- Job: stiffen the top end of a 6 mm thick lift arm on a standing wheelchair, where a ram pushes on a stud outboard of the arm.
- It lies flat on the arm's inboard face. Datum: the arm's top pivot, x along the arm and away from its lower pivot.
- Top pivot: 15 mm journal in two flanged bushes, 17 mm outside and 8 mm long, one pressed in from each outer face of the pair.
- Ram stud: 12 mm shank at (39, -5), through both pieces, with a nut inboard.
- Locating dowel: 6 mm at (-23, -13), through both.
- Load: 3,000 N peak from the ram, 26 mm outboard of the arm's outer face.
- Room: a moving link's edge comes within 16 mm of the dowel's centre.
- Indoor use, wiped wet. 400 a year.

The ram pushes 26 mm outboard of the arm, which is 35 mm from the middle of arm and cheek together. That gives the top pivot 3,000 N × 35 mm = 105 N m to take, and one bush in a 6 mm plate has no length to resist it. The cheek is there to hold a second bush. I make it 12 mm thick: with the arm that gives 18 mm, so two 8 mm bushes fit with 2 mm between them.

The outline is a 26 mm band led through the three holes, with round ends. It leaves about 3.6 mm of wall at the thinnest place round the 17 mm bore, and clears the passing link by 3 mm at the dowel.

A flat shape suits laser-cut 6061 plate. The three bores are reamed through arm and cheek clamped together, since the stud and dowel pass through both; the two then stay a pair. Each bore has a 0.4 mm lead-in.

The part in build123d (millimetres):

```python
"""Arm cheek. Holds the top pivot's second bush, so that the two take the moment of the ram, which stands outboard.

The origin is the arm's lower pivot, so the top pivot, the brief's datum, lies at (385, 0)."""

import math
from build123d import *

LIFT_LENGTH = 385
RAM_PIN = (424, -5)
CHEEK_T, CHEEK_W, CHEEK_PIN, CHEEK_PIN_D = 12, 26, (362, -13), 6  # doubles the lift arm from its top pivot to the ram
JOURNAL = 12
MAIN_BUSH_D = 17
LEAD = 0.4


def rounded(points):
    """A face through corners (x, y) or (x, y, radius)."""
    corners, ends, edges = [Vector(p[0], p[1]) for p in points], [], []
    for k, (point, here) in enumerate(zip(points, corners)):
        a, b = (corners[k - 1] - here).normalized(), (corners[(k + 1) % len(points)] - here).normalized()
        r, half = point[2] if len(point) > 2 else 0, math.radians(a.get_angle(b)) / 2
        ends.append((here + a * (r / math.tan(half)), here + (a + b).normalized() * (r / math.sin(half) - r), here + b * (r / math.tan(half)), r))
    for (start, middle, end, r), following in zip(ends, ends[1:] + ends[:1]):
        if r:
            edges.append(Edge.make_three_point_arc(start, middle, end))
        if (following[0] - end).length > 1e-6:
            edges.append(Edge.make_line(end, following[0]))
    face = Face(Wire(edges))
    return face if face.normal_at().Z > 0 else Face(Wire([e.reversed() for e in edges[::-1]]))


def ribbon(points, width, radius, round_ends=False):
    """A face of even width along a line of corners, bent to this inside radius."""
    line, left, right = [Vector(*p) for p in points], [], []
    ways = [(b - a).normalized() for a, b in zip(line, line[1:])]
    for k, point in enumerate(line):
        a, b = ways[max(k - 1, 0)], ways[min(k, len(ways) - 1)]
        across = Vector(-a.Y - b.Y, a.X + b.X) * (width / 2 / (1 + a.dot(b)))
        radii = (radius, radius + width)[:: 1 if a.cross(b).Z > 0 else -1]
        if k in (0, len(ways)):
            point, radii = point + a * (width / 2 * round_ends * (1 if k else -1)), (width / 2 * round_ends,) * 2
        left.append(((point + across).X, (point + across).Y, radii[0]))
        right.append(((point - across).X, (point - across).Y, radii[1]))
    return rounded(right + left[::-1])


def section(points):
    """Half the section of a turned piece: corners (r, z) about the z axis."""
    return Plane.XZ * rounded(points)


def reamed(d, length):
    """A reamed bore from z = 0 to length, with a lead-in at both mouths."""
    r = d / 2
    return Solid.revolve(section([(0, 0), (r + LEAD, 0), (r, LEAD), (r, length - LEAD), (r + LEAD, length), (0, length)]), 360, Axis.Z)


CHEEK_BORES = [(CHEEK_PIN, CHEEK_PIN_D), ((LIFT_LENGTH, 0), MAIN_BUSH_D), (RAM_PIN, JOURNAL)]

with BuildPart() as cheek:
    extrude(ribbon([place for place, _ in CHEEK_BORES], CHEEK_W, 4, round_ends=True), CHEEK_T)
    for place, d in CHEEK_BORES:
        with Locations(place):
            add(reamed(d, CHEEK_T), mode=Mode.SUBTRACT)

result = cheek.part
```
